This is the foot of a wedge that holds one side of a steel coil, in the middle section of the vehicle. 40 a year.

It lies on a 15 mm deck with M12 threads in two rows 460 mm apart, at 95 and 430 mm each side of mid-length. Take the point midway between the rows as datum, positive toward the vehicle's side. On top stand two lengthwise walls, from -185 to -175 and from +185 to +195 mm, with four cross ribs between them. Neighbouring sections leave 1,030 mm of length. Toward the vehicle's centreline you have 300 mm.

The heaviest coil presses the wedge down with 172 kN and pushes it outward with 76 kN. It must come off for service.

The outward push is what this plate must pass on, so it carries all eight screws outside the walls, where a key can reach them. It is 530 x 1,020 mm, laser cut from 12 mm S355.

The width puts 35 mm of plate beyond each row of holes. Between the outer wall and the 18 mm screw heads there are 26 mm, enough for the wall's weld and the tool. The length leaves 5 mm to each neighbouring section.

If friction gave no help, each M12 screw would take 76 / 8 = 9.5 kN in shear, which is modest for its size. The holes are 13.5 mm, to absorb welding distortion. With 12 mm of plate, an M12 x 25 screw has 13 mm in the deck's thread and doesn't come through.

The model, in FreeCAD:

```python
"""Middle saddle base."""

import FreeCAD as App
import Part
from FreeCAD import Vector

CLEAR = {3: 3.4, 4: 4.5, 5: 5.5, 6: 6.6, 8: 9, 12: 13.5, 16: 17.5, 20: 22, 30: 31}
SADDLE_MIDDLE_L = 1020
BASE_T = 12
BASE_EDGE = 35
SADDLE_SCREW = 12
SADDLE_ROWS = (90, 550)
SADDLE_MIDDLE_SCREWS = (-430, -95, 95, 430)


def holes(points, diameter):
    """Round holes through the base."""
    return [Part.makeCylinder(diameter / 2, BASE_T + 2, Vector(x, y, -1)) for x, y in points]


def span(x0, x1, y0, y1):
    """A rectangular plate, by its edges."""
    return Part.makeBox(x1 - x0, y1 - y0, BASE_T, Vector(x0, y0, 0))


def saddle_base(length, stations, nose):
    half = (SADDLE_ROWS[1] - SADDLE_ROWS[0]) / 2
    base = span(-half - BASE_EDGE, half + BASE_EDGE, -length / 2, length / 2 + nose)
    return base.cut(holes([(side * half, y) for side in (-1, 1) for y in stations], CLEAR[SADDLE_SCREW]))


def make_middle_base():
    return saddle_base(SADDLE_MIDDLE_L, SADDLE_MIDDLE_SCREWS, 0)


result = make_middle_base()
Part.show(result)
```
